The L-shaped pivot rod of a sun visor needs its plastic body, moulded round a hardened steel tube. Distances run along each leg from where their axes cross. The tube, 6 mm outside and 4 mm inside, ends at 111 mm on the long leg and 41 mm on the short one, with a 10 mm bend radius; two lamp wires pass through it. The short leg turns in a socket that reaches from 13 to 26.5 mm, on a taper that would be 10 mm across at 12 mm and 8 mm at 28 mm. Above it the leg takes a coil spring of 8.4 mm bore, which stands from 26.5 to 36.5 mm and keeps the taper tight, and then a shim of 8 mm bore. An E-clip with a 4.1 mm mouth enters the tube's groove at 37.45 to 38.2 mm; a second groove starts at 39.5 mm. On the long leg, a U spring 76 mm wide, centred at 67.15 mm, grips with up to 600 N a side. It needs 10 mm across in general and 8 mm when stowed, with its legs tilted 15 degrees from square to the short leg, clockwise as seen from the long leg's free end with the short leg up. Before assembly its legs stand 7 mm apart where the rod enters. Bearing eyes of 10.2 and 8.2 mm flank it, the smaller outward. Faces at 22.35 and 25.65 mm locate the rod endways. Yearly need: 150,000.

The steel takes the bending, so the body only has to give shape, friction and bearing. Glass-filled nylon moulded over the tube does this in one shot, with 2 mm of cover on the round and 1 mm on the flats.

Two flats, 8 mm across and tilted 15 degrees, form the stowed position. Beyond them the rod drops to an 8 mm journal and a 6.4 mm nose, which opens the spring during assembly. A 13 x 3 mm collar at 24 mm runs between the two end faces with 0.15 mm of play each side.

The short leg follows the socket's taper. Round the clip's groove the nylon is left off, so the clip bears on steel only. The cap beyond fills through a 3 mm bridge that lies in the clip's mouth, and the second groove keys it.

At both ends the nylon runs 3 mm past the tube and flares, which keeps the wires off the steel edges. Small windows remain where pads hold the tube in the mould.

CAD program (FreeCAD, mm):

```python
"""Rod."""

import FreeCAD as App
import Part
from FreeCAD import Vector

PLAY = 0.15  # a side, between moulded pieces
ARM_LEAN = 15
ROD_D, ROD_L, ELBOW_R = 10, 114, 10
TUBE_D, TUBE_WALL = 6, 1
LIP_L, LIP_FLARE = 3, 0.3  # the nylon runs past both ends of the tube and keeps the wires off its edges
PADS_U, PAD_L, PAD_W = [17, 66], 2, 4  # windows left by the pads that hold the tube in the mould
COLLAR_U = 24
COLLAR_D = 13
COLLAR_L = 3
FLATS, LEAD_IN_D = 8, 6.4  # across the two flats, and the journal beyond them; its nose opens the leaf spring
TIP_Z = 44
TIP_D = 8
TAPER_Z, TAPER_END = 12, 28  # the cone runs on past the socket at both ends, so that it can bed in
COIL_L = 10
COIL_Z = 26.5
SHIM_T = 1
SHIM_Z = COIL_Z + COIL_L
GROOVE_D = 5
GROOVE_W = 0.75
CLIP_T = 0.7
CLIP_Z = SHIM_Z + SHIM_T
GROOVE_Z, KEY_Z = CLIP_Z + CLIP_T - GROOVE_W, 39.5  # the clip bears on its groove's upper flank; a second groove keys the nylon cap
BARE_LAND, BRIDGE_W = 0.3, 3  # the nylon ends short of the clip's groove on both sides; its cap is filled through a bridge in the clip's mouth
LEAF_W = 76
HOUSING_L = 83
DETENT_U = COLLAR_U + COLLAR_L / 2 + PLAY + HOUSING_L / 2

X, Y, Z = Vector(1, 0, 0), Vector(0, 1, 0), Vector(0, 0, 1)


def bar(d, u0, u1):
    """A round bar on the x axis."""
    return Part.makeCylinder(d / 2, u1 - u0, Vector(u0, 0, 0), X)


def elbow(d, u, z):
    """A round bar on the rod's middle line, from u on the long leg to z on the short one."""
    circle = Part.Circle(Vector(ELBOW_R, 0, 0), -X, d / 2)
    disc = Part.Face(Part.Wire(circle.toShape()))
    bend = disc.revolve(Vector(ELBOW_R, 0, ELBOW_R), Y, 90)
    short_leg = Part.makeCylinder(d / 2, z - ELBOW_R, Vector(0, 0, ELBOW_R))
    return bar(d, ELBOW_R, u).multiFuse([bend, short_leg])


def tube_outside():
    """The grooved tube without its bore."""
    tube = elbow(TUBE_D, ROD_L - LIP_L, TIP_Z - LIP_L)
    for z in (GROOVE_Z, KEY_Z):
        groove = Part.makeCylinder(GROOVE_D / 2 + TUBE_WALL, GROOVE_W, Vector(0, 0, z))
        tube = tube.cut(groove.cut(Part.makeCylinder(GROOVE_D / 2, GROOVE_W, Vector(0, 0, z))))
    return tube


def rod_ends():
    """Where the tube ends, with the direction pointing out of it."""
    return [(Vector(ROD_L - LIP_L, 0, 0), X), (Vector(0, 0, TIP_Z - LIP_L), Z)]


bore, journal = TUBE_D / 2 - TUBE_WALL, DETENT_U + LEAF_W / 2 + PLAY
tip = [
    Part.makeCone(ROD_D / 2, TIP_D / 2, TAPER_END - TAPER_Z, Vector(0, 0, TAPER_Z)),
    Part.makeCylinder(TIP_D / 2, TIP_Z - LIP_L - TAPER_END, Vector(0, 0, TAPER_END)),
    Part.makeCone(TIP_D / 2, TIP_D / 2 - 0.5, LIP_L, Vector(0, 0, TIP_Z - LIP_L)),
]
rod = elbow(ROD_D, journal, TAPER_Z).multiFuse(tip)

bare_l = GROOVE_W + 2 * BARE_LAND
land = Vector(0, 0, GROOVE_Z - BARE_LAND)
bridge = Part.makeBox(TIP_D, BRIDGE_W, bare_l, land - Vector(0, BRIDGE_W / 2, 0))
rod = rod.cut(Part.makeCylinder(TIP_D, bare_l, land).cut(bridge))  # bares the tube for the E-clip

nose = [
    bar(FLATS, journal, ROD_L - LIP_L),
    Part.makeCone(FLATS / 2, LEAD_IN_D / 2, LIP_L, Vector(ROD_L - LIP_L, 0, 0), X),
]
rod = rod.multiFuse(nose + [bar(COLLAR_D, COLLAR_U - COLLAR_L / 2, COLLAR_U + COLLAR_L / 2)])

flat_l = LEAF_W + 3 * PLAY
flat = Part.makeBox(flat_l, ROD_D, ROD_D, Vector(journal - flat_l, -ROD_D / 2, FLATS / 2))
for turn in (0, 180):
    rod = rod.cut(flat.rotated(Vector(0, 0, 0), X, turn - ARM_LEAN))  # the flats that draw the blade up to the roof

for u in PADS_U:
    rod = rod.cut(Part.makeBox(PAD_L, 2 * ROD_D, PAD_W, Vector(u - PAD_L / 2, -ROD_D, -PAD_W / 2)))
rod = rod.cut(tube_outside())
for origin, direction in rod_ends():
    rod = rod.cut(Part.makeCone(bore, bore + LIP_FLARE, LIP_L, origin, direction))

result = rod.removeSplitter()
Part.show(result)
```
